The trunk of a robot's shoulder fork is hollow and open toward the joint. Dust and drops that enter there must not get to the roll drive at the trunk's other end, and the wires need a last hold before their free turns.
- Place: 63 mm from the shoulder's axis, square to the trunk; the free turns begin at 73 mm.
- The hollow there is an ellipse, 52.4 mm in x and 70.7 mm in y at 64.5 mm from that axis, centred on the trunk, and cut off flat at y = 19.5. It widens away from the joint: in x it is 50.7 mm at 63 mm and 54 mm at 66 mm. As cast, it varies by some tenths.
- The wires pass at x = 0, y = −16.5, in a slit rubber insert 7.8 mm across and 3 mm long.
- It goes in by hand through the joint's opening, which is narrower than the hollow.
- No load but the wires' tug. 800 a year.

A rigid plate would neither pass the narrow opening nor close on a rough cast wall. Closed-cell foam does both: it is folded, pushed in, and opens in the trunk, where it is glued. Open-cell foam would soak up the drops and pass them on to the drive.

The sheet is 3 mm thick, the length of the insert, and is cut on a steel-rule die. The outline is the hollow's own ellipse at the middle of that thickness, made 0.7 mm larger all round, so 53.8 mm by 72.1 mm before the flat is taken off at y = 20.2. The excess presses the edge against the wall and takes up the casting's variation. As the hollow widens, the excess in x is 1.5 mm a side at the face toward the joint and gone at the other, so there it is the edge toward the joint that seals.

The hole for the wires is 7 mm, which grips the 7.8 mm insert.

CAD program (build123d, mm):

```python
"""Shoulder bulkhead. z = 0 is its face toward the joint, 63 mm from the shoulder's axis; +z points to the roll drive."""

import functools
from bisect import bisect
from build123d import *

class Sizes:
    """A table of named sizes."""

    def __init__(self, **sizes):
        self.__dict__.update(sizes)


ARM_SEAM = 122
SEAM_GAP = 0.5
BAND = 5  # the narrow band behind a housing
EYE = 12  # the ring of the link that a pitch housing is bolted to; it adds a seam to the barrel
TRACK = Sizes(step=0.5, cone=1.4)  # the seal's track stands over the pilot, and a cone of 20 degrees leads the lip onto it
CLAMP = Sizes(pitch=0.5, relief=1.3, groove=0.4, dip=2.2, lip=1.2, notch=3, notches=6)  # the clamp disc screws onto the hub
TUBE_BORE = 7
BEARING_WIDTH = 4
SHAFT_COLLAR = Sizes(d=15, width=0.4)
SEAL_PLATE = Sizes(rim=1.5, relief=0.7, web=2.2)  # between gear and motor; it carries the sealed front bearing
END_TURNS = Sizes(height=3, air=0.5, inside=1.1, outside=1.4)  # of the windings: over the stack, their room, and how far they keep from its bore and its rim
BOARD_THICK = 1.2
SENSOR_GAP = 1.5
BRAKE = Sizes(bore=18, play=0.1, flats=11.2, screws=(60, 180, 300), side=0.5, room=3.5)  # thin brakes for robot joints; the room behind one is the encoders'
LARGE_BRAKE = Sizes(d=39, height=10, nm=0.24, plate=1.5, disc=29, lining=2, circle=33, seat=9, bolt=2.5, screw=12, lead=(-11, -14), grams=(52, 7))


class Drive(Sizes):
    """The sizes of one cartridge, and the stations along it that follow from them."""

    def __init__(self, **sizes):
        super().__init__(**sizes)
        self.back = self.nose + self.length + BAND
        self.half = (self.length + BAND) / 2
        self.middle = self.nose + self.half
        self.eye_face = self.back - EYE
        self.pilot = self.seal[0] - 2 * TRACK.step
        self.bearing_end = self.bearing_start + self.bearing[2]
        self.clamp_start = self.bearing_end - CLAMP.dip
        self.hub_end = self.bearing_end + CLAMP.lip
        self.boss_end = self.hub_end + self.boss[2]
        self.gear_end = self.hub_end + self.gear_length
        self.spline_start = self.gear_end - self.spline_width
        self.cup_start = self.front_bearing = self.gear_end + SEAL_PLATE.rim
        self.flange_end = self.cup_start + self.cup_flange
        self.plate_end = self.front_bearing + BEARING_WIDTH
        self.stack_start = self.plate_end + SHAFT_COLLAR.width
        self.stack_end = self.stack_start + self.stack
        self.rotor_hub_end = self.stack_start + self.rotor_hub
        self.overhang = self.stack - self.rotor_hub
        self.wall_start = self.rotor_hub_end + END_TURNS.height + END_TURNS.air
        self.wall_end = self.wall_start + 3
        self.coil_floor = self.wall_start + self.overhang
        self.rear_bearing = self.rotor_hub_end + 0.5
        self.spring = self.rear_bearing + BEARING_WIDTH
        if self.brake:
            self.recess_d, self.recess_depth = self.brake.d + BRAKE.side, self.brake.height + BRAKE.room
        self.cup_end = self.wall_end + self.recess_depth
        self.ring_top = self.cup_end - SENSOR_GAP
        self.shaft_end = self.ring_top - 1.8
        self.board_top = self.cup_end + BOARD_THICK


LARGE = Drive(
    name="Large", variant="Large", brake=LARGE_BRAKE, d=80, length=41, nose=0, bearing=(40, 56, 8), bearing_start=4.5, seal=(45, 52), shoulder=45, neck=36, clamp_d=48, band_bore=74,
    gear=20, gear_d=70, gear_length=14, spline_width=6, spline_circle=62, flexspline_d=51, boss=(20, 32, 2), flex_circle=26, flex_screws=12, ratio=160, rated=28, peak=36,
    bolt=3, bolts=6, bolt_angle=0, bolt_circle=62, tie_seat=3.6, tie_length=(45, 40), gear_screw=25, pin_angle=285, pins=(20, 14), cup_flange=1.5,
    hub_bolt=4, hub_circle=32, hub_screw=12, hub_thread=9.2, pad=4.5, dowel=3, dowel_radius=18, dowel_slot=3.8, way_d=24, spot_d=41,
    stator_d=52, gap_d=36, stack=15, rotor_hub=13, coils=18, sleeve_d=55, cup_edge=1.2, board_d=51, board_circle=46, sockets=(9.5, 20), drop=30,
    phase_radius=22.8, phase_d=3.5, phase_pitch=2.6, phase_wire=1.3, fan=5.5, motor_nm=0.27, rib_d=70, cover_seal=(67, 76), tunnel_end=55,
    motor_grams=(100, 64), grams=Sizes(bearing=58, spline=85, flexspline=19, generator=28, seal=3))
SUNK = Drive(**vars(LARGE) | dict(nose=8, pad=4, tie_length=(45, 45), pins=(20, 20)))
WALL = 4
SHOULDER = Sizes(
    pitch=SUNK, roll=LARGE, length=ARM_SEAM, centre=0, lean=0, disc=(40.5, 43.5, 20), straight_back=False,
    neck=[(34, -26.5, 26.5, 42.2, 18), (43, -24, 24, 41.8, 12), (54, -24, 24, 41, 8), (66, -23, 23, 40, 5), (82, -20, 20, 39, 3), (100, -14, 14, 35, 2), (122, -10, 10, 25, 2)],
    trunk=[(0, -8, 8, 8, 2), (30, -14, 14, 20, 2), (44, -25, 25, 35, 2), (58, -33, 33, 38.5, 2), (73, -38.5, 38.5, 39.5, 2), (95, -40, 40, 40, 2), (122, -40, 40, 40, 2)],
    room=[(37, -19, 19, 30, 2.2), (48, -19.5, 19.5, 32, 2.2), (57, -22.5, 22.5, 34, 2.1), (66, -27, 27, 35.5, 2), (75, -32.5, 32.5, 36, 2), (86, -35.5, 35.5, 36.3, 2), (98, -36.5, 36.5, 36.5, 2), (114, -36.5, 36.5, 36.5, 2)],
    crotch=[(-47, 81), (-31, 64), (-24, 51), (-15, 42.5), (15, 42.5), (24, 51), (31, 64), (47, 81)],
    tail=[(48, 30), (26, 48), (26, 112)], tail_radius=14, window=(76, 102), peg=(-10, 51), cap_d=46.8, slot=49, bulkhead=(63, -16.5), lock_run=0, run_out=None)
BULKHEAD = Sizes(thick=3, over=0.7)  # foam across each trunk; a fork gives its z, and the y of the hole for the harness


def row_at(rows, z):
    """The section at z, on curves that pass through the rows and never overshoot them."""
    steps = [b[0] - a[0] for a, b in zip(rows, rows[1:])]
    rates = [[(v - u) / h for u, v in zip(a, b)] for a, b, h in zip(rows, rows[1:], steps)]
    slopes = [rates[0], *([2 * p * q / (p + q) if p * q > 0 else 0 for p, q in zip(a, b)] for a, b in zip(rates, rates[1:])), rates[-1]]
    k = min(max(bisect([r[0] for r in rows], z) - 1, 0), len(steps) - 1)
    t, h = (z - rows[k][0]) / steps[k], steps[k]
    return [(1 + 2 * t) * (1 - t) ** 2 * a + t * (1 - t) ** 2 * h * p + t * t * (3 - 2 * t) * b + t * t * (t - 1) * h * q for a, b, p, q in zip(rows[k], rows[k + 1], slopes[k], slopes[k + 1])][1:]


CUT = Mode.SUBTRACT


def rim(fork):
    """Where a cover's rim lies, in y."""
    return fork.pitch.half + SEAM_GAP


def bulkhead_section(fork):
    return row_at(fork.room, fork.bulkhead[0] + BULKHEAD.thick / 2)


def bulkhead_hole(fork):
    """In the fork."""
    (x0, x1, *_), (z, y) = bulkhead_section(fork), fork.bulkhead
    return round((x0 + x1) / 2, 1), y, z


@functools.cache
def make_bulkhead(fork):
    """Holds the harness, and keeps what enters the crotch from the roll joint. Drawn before it is squeezed into the trunk."""
    (x0, x1, half, _), (x, y, _) = bulkhead_section(fork), bulkhead_hole(fork)
    with BuildPart() as foam:
        with BuildSketch():
            with Locations((x, 0)):
                Ellipse((x1 - x0) / 2 + BULKHEAD.over, half + BULKHEAD.over)
            with Locations((x, rim(fork) - WALL + BULKHEAD.over)):
                Rectangle(LARGE.d, LARGE.d, align=(Align.CENTER, Align.MIN), mode=CUT)
            with Locations((x, y)):
                Circle(TUBE_BORE / 2, mode=CUT)
        extrude(amount=BULKHEAD.thick)
    return foam.part


result = make_bulkhead(SHOULDER)
```
